The crank of a snap mechanism needs a pivot that also sets the spacing of its plates. Heights are from the back of the rear flange, and a ring turns just behind that face. The pivot runs in 6.2 mm holes in two hardened flanges, at 0 to 2.5 and 26.5 to 29 mm. Fixed on it without play are two plates with 6.00 mm holes, at 2.7 to 5.7 and 23.3 to 26.3, and an output crank with a 5.00 mm hole, at 29.3 to 34.3. Two 5 mm pins, 13 mm from the axis on opposite sides, also join the plates and the crank and carry the torque. A link pulls sideways on the output crank at height 44.8, with 310 N in normal use and harder if contacts weld. Between the plates, fork prongs pass 4.7 mm from the axis. It swings 100 degrees, twice per changeover cycle, for some thousand cycles with grease from assembly only. 20,000 are made a year.

Fixed plates and running journals on one pin call for a stepped shape, hard on the surface and tough inside: 16MnCr5, cold headed, case hardened and ground.

The middle is 8 mm in diameter and 17.6 mm long. Each plate is pressed against one of its shoulders, so the pin itself sets their distance. At 4 mm radius it clears the fork prongs by 0.7 mm.

On both sides the pin is 6.03 mm, which is a press fit in the plates and runs with 0.17 mm of play in the flanges. In front it steps down to 5.03 mm, and that shoulder stops the output crank 0.3 mm clear of the flange.

The weakest section is that step. If the pin took the link's pull alone, 310 N x 15.5 mm on a 5 mm section gives about 390 N/mm², which the hardened steel bears; the harder pull needs a test. Ends have a 0.4 mm lead for pressing. The front plate, though, starts on the 6.03 mm edge at the front step, which would shave its 6.00 mm hole if it were sharp. So that edge has a lead too, 0.3 mm long and 0.1 mm deep, which starts at 5.83 mm. It lies in the gap between the flange and the output crank, so the flange keeps its full bearing length, and it leaves the crank a shoulder 0.4 mm wide.

The model, in OpenSCAD:

```openscad
// Pivot pin. The back of the rear flange is at z = 65 here, so heights are 65 mm more than in the brief.

$fn = 96;

PLAY = 0.2;
TIGHT = 0.03;
DECK = 57.5;
PIN_D = 5;
PIVOT_D = 6;
SHEET = 2;
FLANGE_T = 2.5;
PLATE = 3;
OUTPUT_T = 5;
ROD_Z = DECK + 0.1;
RING_T = 5;
RING_Z = ROD_Z + SHEET + PLAY;
FLANGE_Z = RING_Z + RING_T + PLAY;
PILLAR_H = 24;
TOP_FLANGE_Z = FLANGE_Z + FLANGE_T + PILLAR_H;
PLATE_ZS = [FLANGE_Z + FLANGE_T + PLAY, TOP_FLANGE_Z - PLAY - PLATE];
OUTPUT_Z = TOP_FLANGE_Z + FLANGE_T + 0.3;


// The corners of the steps (diameter, length), stacked from z. A third entry (depth, length) gives a step a lead at its top.
function step_points(z, steps, i = 0) =
    i == len(steps) ? [] :
    let (r = steps[i][0] / 2, top = z + steps[i][1], lead = steps[i][2])
    concat(
        [[r, z]],
        lead ? [[r, top - lead[1]], [r - lead[0], top]] : [[r, top]],
        step_points(top, steps, i + 1)
    );

// The half section of a pin that starts at z, from its steps (diameter, length); both ends have a lead.
function pin_profile(z, steps, lead = 0.4) =
    let (
        profile = step_points(z, steps),
        last = len(profile) - 1,
        r0 = profile[0][0], z0 = profile[0][1],
        r1 = profile[last][0], z1 = profile[last][1]
    )
    concat(
        [[0, z0], [r0 - lead, z0], [r0, z0 + lead]],
        [for (i = [1 : last - 1]) profile[i]],
        [[r1, z1 - lead], [r1 - lead, z1], [0, z1]]
    );


PIVOT_PROFILE = pin_profile(FLANGE_Z + 0.1, [
    [PIVOT_D + TIGHT, PLATE_ZS[0] + PLATE - FLANGE_Z - 0.1],
    [PIVOT_D + 2, PLATE_ZS[1] - PLATE_ZS[0] - PLATE],
    [PIVOT_D + TIGHT, OUTPUT_Z - PLATE_ZS[1], [0.1, 0.3]],  // the front plate starts on this lead
    [PIN_D + TIGHT, OUTPUT_T]
]);  // each plate is pressed to a shoulder

rotate_extrude()
    polygon(PIVOT_PROFILE);
```
